- Passes a finger's press through a toy controller's face to a switch on the board.
- Datum: top of the switch's plunger at rest, z outward.
- Switch: plunger 3.5 mm across, click after 0.25 mm at 1.6 N. Its 6 × 6 mm body has its top at z −6.
- Case hole: 6.0 mm at its inner end, z 1.3, and about 5.9 mm at the face, which lies at z 5.5 to 6.
- The button must not come out through the hole, and it must not rattle far.
- A child may push with 30 N; the switch's contact must not take that.
- 400,000 a year.

With 400,000 a year, the button should drop in loose and need no fastening. A flange 7.3 mm wide and 1 mm thick can't pass the 6.0 mm hole and has 0.3 mm of play under it. The case and the switch trap the button between them.

The stem is 5.5 mm across, tapers slightly and ends in a domed top at z 7.4, so it stands at least 1.4 mm proud of the face.

Below the flange a skirt surrounds the plunger with a bore of 4 mm. It ends 0.45 mm above the switch's body. The click comes at 0.25 mm. If the contact gives another 0.2 mm under a hard push, the skirt lands and the body takes the rest of the 30 N; that is to be tested.

The stem is cored by a 2.6 mm hole to keep its walls even. That hole is narrower than the plunger, so a ring-shaped shoulder presses on it. ABS, injection moulded; the mould parts at the flange, which the case hides.

CAD program (FreeCAD, mm):

```python
"""Small button."""

import math
import FreeCAD as App
import Part
from FreeCAD import Vector

DRAFT = 1  # for the core hole in the stem
CORE_DRAFT = 0.6  # for the stem's outside and the skirt
BUTTON_D = 5.5
BUTTON_TOP = 12.4
SWITCH_H = 9.5
SWITCH_BODY = 3.5
SWITCH_STEM = 3.5
BUTTON_FLANGE = 1
BUTTON_STROKE = 0.45
TX_BOARD_Z = -4.5


def lean(height, degrees=DRAFT):
    """How far a drafted wall moves over that height."""
    return abs(height) * math.tan(math.radians(degrees))


BUTTON_Z = TX_BOARD_Z + SWITCH_H  # top of the plunger, which is z 0 here; like BUTTON_TOP and TX_BOARD_Z it counts from the case's seam
d = BUTTON_D
top = BUTTON_TOP
hollow = SWITCH_STEM - 0.9
bore = SWITCH_STEM + 0.5

high, skirt = top - BUTTON_Z, SWITCH_H - SWITCH_BODY - BUTTON_STROKE
shoulder, slope = d / 2 - lean(high, CORE_DRAFT), lean(skirt, CORE_DRAFT)
inside = [(0, high), (0, high - 1.6), (hollow / 2 - lean(high), high - 1.6), (hollow / 2, 0), (bore / 2, 0), (bore / 2 + slope, -skirt)]
outside = [(bore / 2 + 1.05 - slope, -skirt), (bore / 2 + 1.05, 0), (d / 2 + 0.9, 0), (d / 2 + 0.9, BUTTON_FLANGE), (d / 2, BUTTON_FLANGE)]

# the dome is level at the axis and would meet the wall at the corner
corner = Vector(shoulder, 0, high - 0.7)
dome_r = (shoulder**2 + 0.7**2) / (2 * 0.7)
dome_c = Vector(0, 0, high - dome_r)

# a 0.7 fillet rounds that corner, touching the wall and the dome
fillet_r = 0.7
wall = math.atan2(d / 2 - shoulder, high - 0.7 - BUTTON_FLANGE)
out = Vector(math.cos(wall), 0, math.sin(wall))
up = Vector(-math.sin(wall), 0, math.cos(wall))
across = (corner - dome_c).dot(out) - fillet_r
along = math.sqrt((dome_r - fillet_r) ** 2 - across**2)
fillet_c = dome_c + out * across + up * along
radial = (fillet_c - dome_c).normalize()
wall_end = fillet_c + out * fillet_r
dome_end = dome_c + radial * dome_r
fillet_mid = fillet_c + (out + radial).normalize() * fillet_r
dome_mid = dome_c + (radial + Vector(0, 0, 1)).normalize() * dome_r

points = [Vector(x, 0, z) for x, z in inside + outside] + [wall_end]
edges = Part.makePolygon(points).Edges
edges.append(Part.Arc(wall_end, fillet_mid, dome_end).toShape())
edges.append(Part.Arc(dome_end, dome_mid, points[0]).toShape())
section = Part.Face(Part.Wire(edges))
cap = section.revolve(Vector(0, 0, 0), Vector(0, 0, 1), 360)

result = cap
Part.show(result)
```
